Two of these seal a plastic spacer, one against a motor's hot rear plate and one against its electronics cap, to IP65 under coolant splash. The spacer is about 73 mm square with 3 mm clipped corners, 3.2 mm walls and round corner bosses of 5.3 mm radius; four metal sleeves, 5 mm across and centred 31 mm from the middle both ways, pass through and hold each joint at 0.8 mm however hard the screws are tightened. That makes 4,000 a year.

The joint gap is fixed at 0.8 mm, so the sheet thickness sets the squeeze. A 1 mm sheet is compressed by 20%, enough to follow the faces without forcing the rubber out. Silicone stands the plate's heat.

The outline is a 73 mm square with the same clipped corners as the spacer. The web is 3.1 mm wide along the walls and round the sleeve holes, so the seal is about equally wide everywhere.

The holes are 5 mm, the size of the sleeves. They locate the gasket during assembly and also seal round each sleeve, since water can run down the screw inside it. A flat shape like this is cut from sheet on a steel-rule die, a cheap tool; the same piece serves both faces.

The part in build123d (millimetres):

```python
"""Gasket."""

from build123d import *

CAP_SCREW = 31
CAP_SCREWS = [(i * CAP_SCREW, j * CAP_SCREW) for i in (1, -1) for j in (1, -1)]
SPACER_CLIP = 3
GASKET = 73
GASKET_T = 1
GASKET_WEB = 3.1
SLEEVE_D = 5


def sharp_corners(sketch):
    """The vertices of a sketch in the making at which its outline kinks."""
    found = []
    for v in sketch.vertices():
        ways = [e.tangent_at(k) for e in sketch.edges() for k in (0, 1) if (e.position_at(k) - Vector(v)).length < 1e-4]
        if len(ways) == 2 and abs(ways[0].dot(ways[1])) < 0.999:
            found.append(v)
    return found


def clipped_square(side, clip, radius=1.5):
    with BuildSketch() as square:
        Rectangle(side, side)
        chamfer(square.vertices(), clip)
        fillet(square.vertices(), radius)
    return square.sketch


def opening(side, boss, radius=1.5):
    """The room inside spacer, gasket and cap: a square less the four screw bosses."""
    with BuildSketch() as room:
        Rectangle(side, side)
        with Locations(*CAP_SCREWS):
            Circle(boss, mode=Mode.SUBTRACT)
        fillet(sharp_corners(room), radius)
    return room.sketch


with BuildPart() as gasket:
    with BuildSketch():
        add(clipped_square(GASKET, SPACER_CLIP, 1))
        add(opening(GASKET - 2 * GASKET_WEB, SLEEVE_D / 2 + GASKET_WEB), mode=Mode.SUBTRACT)
        with Locations(*CAP_SCREWS):
            Circle(SLEEVE_D / 2, mode=Mode.SUBTRACT)
    extrude(amount=GASKET_T)

result = gasket.part
```
